The front left leg of a wire feeding gantry stands on a 15 mm foot plate and ends under a cap, 1426 mm above the floor. Beams 100 mm square meet its inner face, centred 225 and 1380 mm above the floor, and its rear face at 1370 mm; the carriages' drives can push it along the line with 2.8 kN at that height. A side guard with 6.6 mm holes is fixed to the outer face at 799 and 1026 mm, 25 mm behind the front face, and a sign with 3.4 mm holes on a 72 x 92 mm pattern is centred on the front face at 1371 mm. The inside can't be reached once the frame is welded. It works in a dusty welding hall, and 30 are needed a year.

The post has to be as wide as the beams that meet it, so I take 100 mm square S235 tube, sawn to 1411 mm. Treated as a cantilever, it sees 2800 N x 1355 mm = 3.8 kN m at the foot. With a 6 mm wall the section modulus is about 62 cm³, and the stress 61 MPa.

The wall also has to hold the screws, since no nut can be placed inside. Six millimetres gives an M6 thread six full turns, so the two guard holes are tapped straight into the outer face and four M3 holes into the front. All are drilled in one jig before welding, which keeps their heights true to the foot end.

The front face also has a 32 mm cable hole at 1070 mm and five spare 5.5 mm holes.

The model, in OpenSCAD:

```openscad
// Left post.

$fn = 96;

eps = 0.1;

SIDES = [-1, 1];
CLEAR_M5 = 5.5;  // clearance hole
HEIGHT = 1430;
TUBE = 100;
POST_WALL = 6;
FOOT_T = 15;
CAP_T = 4;
POST_L = HEIGHT - FOOT_T - CAP_T;
CABLE_HOLE_D = 32;
CABLE_HOLE_Z = 1070;
SPARE_HOLES = [[-26, 1278], [0, 1276], [26, 1278], [-15, 1019], [15, 1019]];
SIGN_Z = 1371;
SIGN_PITCH = [72, 92];
GUARD_Y = -390;
GUARD_ZS = [760, 1065];
GUARD_TUBE = 20;
GUARD_BOLT_DROP = 39;
RETURN_L = 435;
GUARD_H = GUARD_ZS[1] - GUARD_ZS[0];
GUARD_Z = (GUARD_ZS[0] + GUARD_ZS[1]) / 2;
GUARD_BOLT_ZS = [for (s = SIDES) GUARD_Z + s * (GUARD_H / 2 - GUARD_BOLT_DROP)];
RETURN_YS = [GUARD_Y, GUARD_Y + RETURN_L - GUARD_TUBE];

function grid(pitch) = [for (i = SIDES, j = SIDES) [i * pitch[0] / 2, j * pitch[1] / 2]];

module rounded_square(w, h, r) {
    offset(r = r) offset(delta = -r) square([w, h], center = true);
}

// A cold-formed hollow section, EN 10219.
module tube_section(w, h, wall) {
    difference() {
        rounded_square(w, h, 2 * wall);
        rounded_square(w - 2 * wall, h - 2 * wall, wall);
    }
}

module post_tube() {
    translate([0, 0, FOOT_T])
        linear_extrude(POST_L)
            tube_section(TUBE, TUBE, POST_WALL);
}

// Cutter through one wall, along +z from its outer face.
module wall_hole(d) {
    translate([0, 0, -eps]) cylinder(d = d, h = POST_WALL + 2 * eps);
}

// Holes through the front wall at [x, z] places.
module front_holes(d, places) {
    for (p = places)
        translate([p[0], -TUBE / 2, p[1]]) rotate([-90, 0, 0]) wall_hole(d);
}

module guard_fixing() {
    for (z = GUARD_BOLT_ZS)
        translate([-TUBE / 2, RETURN_YS[1] - TUBE / 2, z]) rotate([0, 90, 0]) wall_hole(6);
}

difference() {
    post_tube();
    front_holes(CABLE_HOLE_D, [[0, CABLE_HOLE_Z]]);
    front_holes(CLEAR_M5, SPARE_HOLES);
    front_holes(3, [for (p = grid(SIGN_PITCH)) [p[0], SIGN_Z + p[1]]]);
    guard_fixing();
}
```
